At each end of a field robot's lifting yoke, a 40 × 40 mm aluminium tube, this part carries the pivot of a spray bar that swings back when it hits a stone; 24 are needed a year. Taking the pivot's M12 bolt as datum, the tube's centre lies 110 mm behind it at the same height, an M8 bolt for the bar's stop lies 48.7 mm behind and 63.5 mm up, and an M12 × 1 barrel switch that watches the bar, fitted at the right-hand end only, lies 45.8 mm behind and 101.5 mm up. Each side bears about 9 kg of bar and knocks of 1 kN, in mud and spray.

Pivot, stop and switch must keep their places relative to each other, so one flat plate holds all three. It is 6061, laser-cut and welded to the end of the tube.

The thickness of 10 mm comes from the switch, which screws straight into the plate: at a 1 mm pitch it gets ten turns. Strength asks for less. A 1 kN knock at the pivot bends the plate by 90 Nm at the tube's front face, where it is about 115 mm tall, and makes some 4 MPa.

The outline stands 8 mm beyond the tube below and behind, and more above, to leave a ledge for the weld. It then rises to a peak round the switch, with at least 20 mm from the switch's centre to any edge. Corners are rounded to 12 mm.

The 12.5 mm pivot hole is drilled after welding, in line with the one at the other end, so that the bar swings freely. The switch's thread is also cut then.

The part in FreeCAD (millimetres):

```python
"""Yoke cheek. Carries the bar's pivot, its stop and its switch.

The pivot's bolt stands at x = 320, y = 460; x runs to the rear, y up and z through the plate.
"""

import math
import FreeCAD as App
import Part
from FreeCAD import Vector


def sin(angle):
    return math.sin(math.radians(angle))


def cos(angle):
    return math.cos(math.radians(angle))


CLEAR = {3: 3.4, 4: 4.5, 5: 5.5, 6: 6.6, 8: 9, 10: 11, 12: 13.5}
LIFT_X = 430
BAR_X = 530
NOZZLE_Z = 200
NOZZLE_L = 21
BAR_Z = NOZZLE_Z + NOZZLE_L
BAR_BEAM_H = 100
YOKE_W, YOKE_Z, CHEEK_T = 40, 460, 10
BAR_PIVOT, BAR_SWING = (320, YOKE_Z), 60  # the bar trails from the yoke; a snag swings it back and up
BAR_ARM_W = 40
BAR_STOP_R = 80
BAR_SENSED_R = 110
JOURNAL_BORE = 12.5
COLLAR = 20
SWITCH_THREAD = 12


def polar(centre, out, angle, left=0):
    return centre[0] + out * cos(angle) - left * sin(angle), centre[1] + out * sin(angle) + left * cos(angle)


def prism(outline, depth, radius):
    points = [Vector(x, y, 0) for x, y in outline]
    solid = Part.Face(Part.makePolygon(points + points[:1])).extrude(Vector(0, 0, depth))
    upright = [e for e in solid.Edges if e.BoundBox.ZLength > depth / 2]
    return solid.makeFillet(radius, upright)


BAR_FOOT = (BAR_X - BAR_PIVOT[0], BAR_Z + BAR_BEAM_H - BAR_PIVOT[1])
BAR_HEEL = (BAR_FOOT[0], BAR_FOOT[1] + BAR_ARM_W / 2)
BAR_STOP_SPREAD = math.degrees(math.asin((BAR_ARM_W + COLLAR) / 2 / BAR_STOP_R))
BAR_STOP_ANGLE = math.degrees(math.atan2(*BAR_HEEL[::-1])) + BAR_SWING + BAR_STOP_SPREAD
BAR_TAIL_ANGLE = BAR_STOP_ANGLE + BAR_STOP_SPREAD
BAR_STOP, BAR_SENSED = polar(BAR_PIVOT, BAR_STOP_R, BAR_STOP_ANGLE), polar(BAR_PIVOT, BAR_SENSED_R, BAR_TAIL_ANGLE, 3 - BAR_ARM_W / 2)

edge = YOKE_W / 2 + 8
cheek = prism([(BAR_PIVOT[0] - edge, YOKE_Z - edge), (LIFT_X + edge, YOKE_Z - edge), (LIFT_X + edge, YOKE_Z + edge),
               (BAR_SENSED[0] + 16, BAR_SENSED[1] + 20), (BAR_SENSED[0] - 20, BAR_SENSED[1] + 20), (BAR_PIVOT[0] - edge, YOKE_Z + edge)], CHEEK_T, 12)
for spot, d in ((BAR_PIVOT, JOURNAL_BORE), (BAR_STOP, CLEAR[8]), (BAR_SENSED, SWITCH_THREAD)):
    cheek = cheek.cut(Part.makeCylinder(d / 2, CHEEK_T, Vector(*spot, 0)))

result = cheek
Part.show(result)
```
